The hoist tape of our robot ends at the gripper, held between a fixed seat and a loose jaw. You have the loose jaw.

Tape: stainless spring strip, 20 mm wide and 0.1 mm thick, bare at this end, leaving upward. Seat: 42 mm wide, with two M4 threads 29 mm apart on a level line, which is the datum. The seat's top edge is 15.5 mm above it, and there its face curves away from the tape. There is 20 mm of free height above the line. Below it, the heads of the two screws that hold the seat stand on the same face, and begin 17.2 mm down.

The tape pulls 103 N in normal use and about 206 N if only two of the four carry. It sways a little, so where it leaves the jaw it must not bend beyond about 350 MPa. The fitter slides the tape to level the gripper, then tightens. The joint also carries 24 V at 1.2 A, so keep it metal to metal and free of rust. 2,000 a year.

Friction has to hold the tape, because a hole would weaken a 0.1 mm strip. Two M4 screws at a modest 1.5 kN each, with friction of 0.1 on both faces, hold about 600 N against 206 N.

The jaw is a 42 x 31 mm plate of 304, 4 mm thick, as wide as the seat. Its screw holes are 29 mm apart and leave about 2 mm beside the tape, so it can slide up and down while it is being set.

A sharp edge would kink the tape where it leaves. The top 6 mm of the clamping face is therefore milled to a 30 mm radius. Wrapped on that, the tape sees 190,000 x 0.1/60 = 320 MPa of bending at most.

Stainless keeps the contact clean without plating. The blank is laser-cut, only the curve is milled, and tumbling removes the burrs that would score the strip.

The part in build123d (millimetres):

```python
"""Tape clamp, drawn lying on its clamping face (z = 0), with its top toward +y and its screws on the line y = 0."""

from collections import namedtuple
from functools import cache
from build123d import *

HOOK_T = 4
ANCHOR_W = 40
ANCHOR_H = 57.5
PITCH = {3: 0.5, 4: 0.7, 5: 0.8, 6: 1, 8: 1.25, 16: 2}
CLEARANCE = {3: 3.4, 4: 4.5, 5: 5.5, 6: 6.6, 8: 9, 16: 17}
SUNK_HEAD = 2.24  # ISO 10642, times d
Z = Vector(0, 0, 1)
BOTH = (-1, 1)
Holes = namedtuple("Holes", "kind size points along depth")


def grid(pitch_x, pitch_y, nx=2, ny=2, at=(0, 0), z=0):
    return [(at[0] + (i - (nx - 1) / 2) * pitch_x, at[1] + (j - (ny - 1) / 2) * pitch_y, z) for i in range(nx) for j in range(ny)]


def tap_drill(size, depth):
    """Diameter and depth of the hole that a blind thread is cut in."""
    return round(size - PITCH[size], 1), depth + 3 * PITCH[size]


def ream_drill(size, depth):
    """Diameter and depth of the hole that a dowel's blind seat is reamed in."""
    return size - 0.3, depth + 2


BLIND_DRILLS = {"blind": tap_drill, "dowel": ream_drill}


@cache
def hole_shape(kind, size, depth):
    d = CLEARANCE[size] if kind in ("clear", "sunk") else size
    mouth = [(SUNK_HEAD * size, 0), (d, (SUNK_HEAD * size - d) / 2)] if kind == "sunk" else [(d, 0)]
    floor = [(0, depth)]
    if kind in BLIND_DRILLS:
        core, deep = BLIND_DRILLS[kind](size, depth)
        floor = [(core, depth), (core, deep), (0, deep)]
    with BuildPart() as hole:
        turn([(0, 0), *mouth, (d, depth), *floor])
    return hole.part


def drill(*patterns):
    """Cuts patterns of holes into the part that is being built."""
    add([Plane(at, z_dir=holes.along) * hole_shape(holes.kind, holes.size, holes.depth) for holes in patterns for at in holes.points], mode=Mode.SUBTRACT)


def chamfered(profile):
    """The corners (r, z) of a turned profile, given as (diameter, z) or (diameter, z, chamfer)."""
    corners, points = [], [Vector(p[0] / 2, p[1]) for p in profile]
    for k, point in enumerate(points):
        ends = [point + (points[(k + step) % len(points)] - point).normalized() * profile[k][2] for step in BOTH] if len(profile[k]) > 2 else [point]
        corners += [(end.X, end.Y) for end in ends]
    return corners


def turn(profile):
    """Revolves a turned profile about z, into the part that is being built."""
    with BuildSketch(Plane.XZ) as section:
        Polygon(*chamfered(profile), align=None)
    revolve(section.sketch, Axis.Z)


CLAMP_PITCH = 29
CLAMP_Z = 42
CLAMP_W = ANCHOR_W + 2
MOUTH_R, MOUTH_L = 30, 6  # seat and clamp curve away from the tape, which bends to 320 MPa at most
CLAMP_HOLES = Holes("clear", 4, grid(CLAMP_PITCH, 0, 2, 1, z=HOOK_T), -Z, HOOK_T)


def bell_mouth(face, inward):
    """Curves the top of a jaw's face, which lies at z = face, away from the tape."""
    start = ANCHOR_H - CLAMP_Z - MOUTH_L
    with BuildSketch(Plane.YZ) as relief:
        with Locations((start + MOUTH_L, face)):
            Rectangle(2 * MOUTH_L, 2)
        with Locations((start, face + inward * MOUTH_R)):
            Circle(MOUTH_R, mode=Mode.SUBTRACT)
    extrude(relief.sketch, ANCHOR_W, both=True, mode=Mode.SUBTRACT)


def tape_clamp_blank():
    with BuildPart() as blank:
        with BuildSketch():
            RectangleRounded(CLAMP_W, 2 * (ANCHOR_H - CLAMP_Z), 3)
        extrude(amount=HOOK_T)
        drill(CLAMP_HOLES)
    return blank.part


with BuildPart() as clamp:
    add(tape_clamp_blank())
    bell_mouth(0, 1)

result = clamp.part
```
